Twelve times a year we need the wall that closes the right end of a wet plating bench. Y runs back from the plinth's face, Z up from the floor, in mm.

PP sheets butt on its inner face, 888 from the bench's middle:
- tray floor, top Z 112; a spill stands 30 deep on it
- plinth, Y 0, up to Z 143, with toe room ahead of it
- splash wall, Y 740 to 752
- hood front, Y 600, from Z 1403; roof, top Z 2050
- console, nose at Y -150, Z 791

The deck's top is Z 925, from Y 50 back. Its ledge (Y 50 to 740, 30 wide) loads the wall with an estimated 150 N. A clear lip rises forward at 11° from the deck's front edge to Y -148. It ends 900 from the middle and covers the wall's edge.

Front doors have their face at Y -65, Z 157 to 638; rear doors at Y 1400. Levelling feet carry the bench. Acid mist is constant.

One sheet of PP, 12 mm thick, closes the whole end. PP stands the acid mist and welds to the sheets that meet it, so the tray's end is tight without a gasket. Coated steel would rust from the first scratch. The outline is routed, which needs no tool for twelve a year.

- **Thickness.** 12 mm fills the space from the inner face to the lip's end. PP creeps, but the load is slight: 150 N / (690 x 12 mm²) = 0.02 MPa. The ledge's middle stands 21 mm off the sheet's, which adds at most 150 N x 21 mm / (690 x 12² / 6 mm³) = 0.19 MPa in bending. That is still little for PP.
- **Outline.** It follows the hood, deck and lip, so its edges end flush with the first two and lie under the third. The sheet measures 1550 x 2040 mm overall.
- **Front cheek.** It tapers from the console's nose to Y -85 at Z 143. At its foot it still stands about 21 mm ahead of the doors and covers their edge. Below it, the wall steps back to the plinth for the operator's toes.
- **Lower edge.** It stays 10 mm off the floor, so the feet carry the bench and not the sheet.

The model, in FreeCAD:

```python
"""Right wall, lying on its inner face: x is the bench's Y, y is its Z, and z runs outward."""

from math import radians, tan

import FreeCAD as App
import Part
from FreeCAD import Vector

HEIGHT = 2050
BACK = 1400
NOSE = -150
WALL = 12
SKIRT_Z, PLINTH_Z, CHEEK_FOOT_Y = 10, 143, -85
DECK = 925
DECK_Y = 50
HOOD_Y = 600
CONSOLE_Z = 791
LIP_ANGLE = 11
UP = Vector(0, 0, 1)


def plate(thickness, *outline):
    """A flat piece with the corners (x, y)."""
    points = [Vector(x, y, 0) for x, y in outline]
    face = Part.Face(Part.makePolygon(points + points[:1]))
    return face.extrude(UP * thickness)


def side_outline():
    """A side wall with the hood, the rise under the lip, the tapered cheek and the toe space."""
    nose_top = DECK + (DECK_Y - NOSE) * tan(radians(LIP_ANGLE))
    return [(0, SKIRT_Z), (BACK, SKIRT_Z), (BACK, HEIGHT), (HOOD_Y, HEIGHT), (HOOD_Y, DECK), (DECK_Y, DECK),
            (NOSE, nose_top), (NOSE, CONSOLE_Z), (CHEEK_FOOT_Y, PLINTH_Z), (0, PLINTH_Z)]


result = plate(WALL, *side_outline())
Part.show(result)
```
